- Lets staff screw a glass syringe barrel into a valve and take it out again.
- Valve: M14 x 1 thread, 9.3 mm deep from its underside, then a plain 13 mm bore to a flat seat at 11 mm.
- Barrel: borosilicate tube, 10 mm outside, outer edge chamfered 0.4 mm.
- Between glass and seat lies a PTFE flange, 6 mm across and 0.8 thick. It wants a squeeze of 0.04 mm and must never get more than 0.1.
- An O-ring 6 x 1 surrounds that flange and needs 20 to 30% squeeze.
- Clamping the flange pushes the glass out of the head with up to 160 N.
- Buffers, dilute acids and bleach, 15 to 30 °C.
- A year's need is 50, and spares.

Glass can't carry a thread, so the barrel is bonded into a stainless sleeve that does. The socket is 10.1 mm wide and 10.2 deep, which leaves 0.05 mm all round for the adhesive. Between the chamfers the bond covers about 300 mm², so 160 N loads it with 0.5 MPa.

A lip at the socket's end locates the glass 0.7 mm below the head's face. That one step settles both seals. The 0.8 mm flange stands 0.1 mm proud, and the head's nose lands on the seat before it is squeezed further. The space round it, 8.6 mm across, is the O-ring's gland, squeezing its 1 mm cord by about a quarter.

The nose is 12.6 mm across, to pass the plain bore above the thread. Thread and gland are turned in one chucking so that they run true. A 2 mm notch across the lower end takes a pin tool. Stainless 316 is used because of the bleach and acids.

The model, in CadQuery:

```python
"""Syringe head."""

import cadquery as cq

BARREL_D = 10
HEAD_D = 14
HEAD_L = 10.9
HEAD_NOSE_D = 12.6
HEAD_NOSE_L = 2
HEAD_BOND = 0.1
HEAD_NOTCH_W, HEAD_NOTCH_H = 2, 1.2  # for the pin tool
GLAND_D = 8.6
GLAND_H = 0.7


def turn(profile):
    """Revolves an outline of (diameter, z) about z."""
    return (
        cq.Workplane("XZ")
        .polyline([(d / 2, z) for d, z in profile])
        .close()
        .revolve(360, (0, 0), (0, 1))
    )


HEAD_SOCKET_D, HEAD_SOCKET_L = BARREL_D + HEAD_BOND, HEAD_L - GLAND_H
HEAD_OUTSIDE = [(HEAD_D, 0), (HEAD_D, HEAD_L - HEAD_NOSE_L - 0.7), (HEAD_NOSE_D, HEAD_L - HEAD_NOSE_L), (HEAD_NOSE_D, HEAD_L - 0.3), (HEAD_NOSE_D - 0.6, HEAD_L)]
HEAD_GLAND = [(GLAND_D + 0.3, HEAD_L), (GLAND_D, HEAD_L - 0.15)]
HEAD_SOCKET = [(GLAND_D, HEAD_SOCKET_L), (HEAD_SOCKET_D, HEAD_SOCKET_L), (HEAD_SOCKET_D, 0.3), (HEAD_SOCKET_D + 0.6, 0)]

notch = cq.Workplane("XY").box(2 * HEAD_D, HEAD_NOTCH_W, HEAD_NOTCH_H, centered=(True, True, False))

result = turn(HEAD_OUTSIDE + HEAD_GLAND + HEAD_SOCKET).cut(notch)
```
